The rotor of a sealed 12 kV switch is cast in epoxy and is 50 mm across. Its front end needs a socket that takes the drive from a steel shaft. Depths are measured from the rotor's end face.

- The shaft ends in a square of 16.95 mm, its corners turned to 22 mm, which reaches 36 mm deep.
- A 6 mm pin, tight in the shaft, crosses one pair of the flats at a depth of 18 mm. It is driven in from the rotor's outside.
- Torque: 110 Nm in both directions, an estimate still to be tested.
- Play: 0.5° each way at most.
- The gas pushes the shaft outward with 0.04 N/mm² × 491 mm² = 20 N.
- Room: inside the rotor's diameter, to a depth of 80 mm.
- Dry SF6, -25 to +40 °C. 800 a year.

Epoxy is brittle, and the corners of a driving square could crack it, so a steel socket spreads the torque. It is turned from 11SMnPb30, zinc plated, and the rotor is cast round it.

Outside it measures 36 × 42 mm, which leaves 7 mm of resin. The two knurled lands are 35 mm long together: 110 Nm / 18 mm = 6.1 kN on 3960 mm² is 1.5 MPa in the resin. A waist 7 mm wide and 1 mm deep between them stops the socket from pulling out.

The bore is drilled 17.5 mm and then broached to a 17 mm square. The drill clears the middle of each flat, so the broach cuts only the corners and the shaft bears where its lever is longest. On four flats with a mean lever of 4.5 mm, 110 Nm gives 6.1 kN each, or 35 MPa over 4.9 × 36 mm. The play of 0.05 mm lets the shaft turn about 0.2° each way. A 6.5 mm cross hole passes the pin, like the hole in the resin round it. A 6.1 mm hole would be too tight: 18 mm from the axis, the 0.05 mm on each side of the pin is used up after 0.16°, so the pin would take torque before the flats do, and could bend or work loose. The pin reaches 25 mm from the axis, so 0.25 mm on each side leaves it free up to about 0.6°.

The model, in build123d:

```python
"""Rotor socket."""

from build123d import *

def either(middle, half):
    return middle - half, middle + half


ZERO = (0, 0)
CUT = Mode.SUBTRACT
SQUARE = 17
ROTOR_D = 50
ROTOR_ENDS = (-296, 316)
ROTOR_PIN = 298


def across(axis, start, end):
    """The plane from which a sketch is extruded over start to end: it shows (y, z), (x, z) or (x, y)."""
    return {"x": Plane.YZ.offset(start), "y": Plane.XZ.offset(-end), "z": Plane.XY.offset(start)}[axis]


def prism(sketch, axis, start, end, mode=Mode.ADD):
    plane = across(axis, start, end)
    extrude(plane * sketch, amount=end - start, dir=plane.z_dir, mode=mode)


def block(xs, ys, zs, mode=Mode.ADD):
    with Locations((min(xs), min(ys), min(zs))):
        Box(*(abs(b - a) for a, b in (xs, ys, zs)), align=Align.MIN, mode=mode)


def discs(d, places):
    with BuildSketch() as sketch:
        with Locations(*places):
            Circle(d / 2)
    return sketch.sketch


def holes(axis, start, end, d, places):
    prism(discs(d, places), axis, start, end, CUT)


def half_section(points, blend=0):
    with BuildSketch(Plane.XZ) as sketch:
        Polygon(*points, align=None)
        if blend:
            fillet([v for v in sketch.vertices() if v.X > 0], blend)
    return sketch.sketch


def turned(points, at=Location(), blend=0, mode=Mode.ADD):
    """Revolves (radius, z) points about the z axis of a place."""
    revolve(at * half_section(points, blend), at.z_axis, mode=mode)


def steps(*runs, start=0, lead=0.5):
    """The profile of a stepped shaft from (diameter, length) runs, with a chamfer at each end."""
    points, z = [], start
    for d, length in runs:
        points += [(d / 2, z), (d / 2, z + length)]
        z += length
    first, last = points[0][0], points[-1][0]
    if lead:
        points = [(first - lead, start), (first, start + lead), *points[1:-1], (last, z - lead), (last - lead, z)]
    return [(0, start), *points, (0, z)]


def insert_profile(d, length):
    """A knurled insert with a waist, sunk under z = 0."""
    return steps((d, length / 3), (d - 2, length / 6), (d, length / 2), start=-length, lead=0)


ROTOR_SOCKET = (36, 42)

with BuildPart() as socket:
    turned(insert_profile(*ROTOR_SOCKET))
    holes("z", -ROTOR_SOCKET[1], 0, SQUARE + 0.5, [ZERO])
    block(either(0, SQUARE / 2), either(0, SQUARE / 2), (-ROTOR_SOCKET[1], 0), CUT)
    holes("y", -ROTOR_D, ROTOR_D, 6.5, [(0, ROTOR_PIN - ROTOR_ENDS[1])])  # clear of the pin, so that the flats take the torque

result = socket.part
```
